When a loaded oven shelf is pulled half out, its rear wants to lift. We need something on the shelf that holds it down and also keeps it centred as it slides.

The shelf's frame is 8 mm 304 wire. Measured from the shelf's middle, its rear wire is 202 mm back and its side wires are 236.5 mm to each side. It slides on two fixed bars of 6 mm wire running front to back, 225.5 mm to each side, with their centres 7 mm below the frame's. The chamber's fittings begin 249 mm from the middle, and the space under the bars is free.

Drawn out with 15 kg on it, the shelf tips over a support 40 mm behind its middle and lifts with about 20 N at each bar. It must slide without grease at 300 °C, and a droop of 2 or 3 mm at the front is fine. 4,500 a year.

Bent wire does both jobs in one piece. I take the frame's own 8 mm 304, which saves a second stock size and is far stronger than 20 N demands.

The middle of the rod lies in the frame's plane, 194 mm back, so it touches the rear wire along its length and can be resistance welded there. Near each bar it cranks down 15 mm at 75° and runs outward underneath, ending below the side wire and 12 mm short of the chamber's fittings.

The 15 mm drop leaves 1 mm of play under the bar. The bend's radius of 8 mm is centred almost exactly on the bar, so the gap carries on round its inner side at 1 to 1.4 mm, and the crank guides the shelf sideways without binding. With the rod some 150 mm behind the front support, 1 mm of play lets the front edge, 240 mm ahead, droop by about 1.6 mm.

The part in CadQuery (millimetres):

```python
"""Tilt rod. Its origin is in the frame's plane, 194 mm behind the shelf's middle; x runs across the shelf and z up."""

from math import radians, tan
import cadquery as cq

T = 1
CHAMBER_W = 520
RAIL_H = 11
WIRE_D = 6
BAR_IN = 24
SHELF_W = 473
FRAME_D = 8
TILT_PLAY = 1
TILT_ANGLE = 75
RAIL_X = CHAMBER_W / 2 - RAIL_H + T / 2  # the middle of the 1 mm sheet at which the chamber's fittings begin


def tilt_rod_path():  # its cranks guide the shelf between the two fixed bars, and its ends run under them
    drop, x = FRAME_D + WIRE_D + TILT_PLAY, RAIL_X - BAR_IN - 6.5
    half = [(x - drop / tan(radians(TILT_ANGLE)), 0, 0), (x, 0, -drop), (SHELF_W / 2, 0, -drop)]
    points = [(-u, 0, z) for u, _, z in half[::-1]] + half
    return cq.Wire.makePolygon([cq.Vector(*p) for p in points]).fillet(FRAME_D)


path = tilt_rod_path()
d = FRAME_D

result = cq.Workplane("YZ", origin=path.startPoint().toTuple()).circle(d / 2).sweep(path)
```
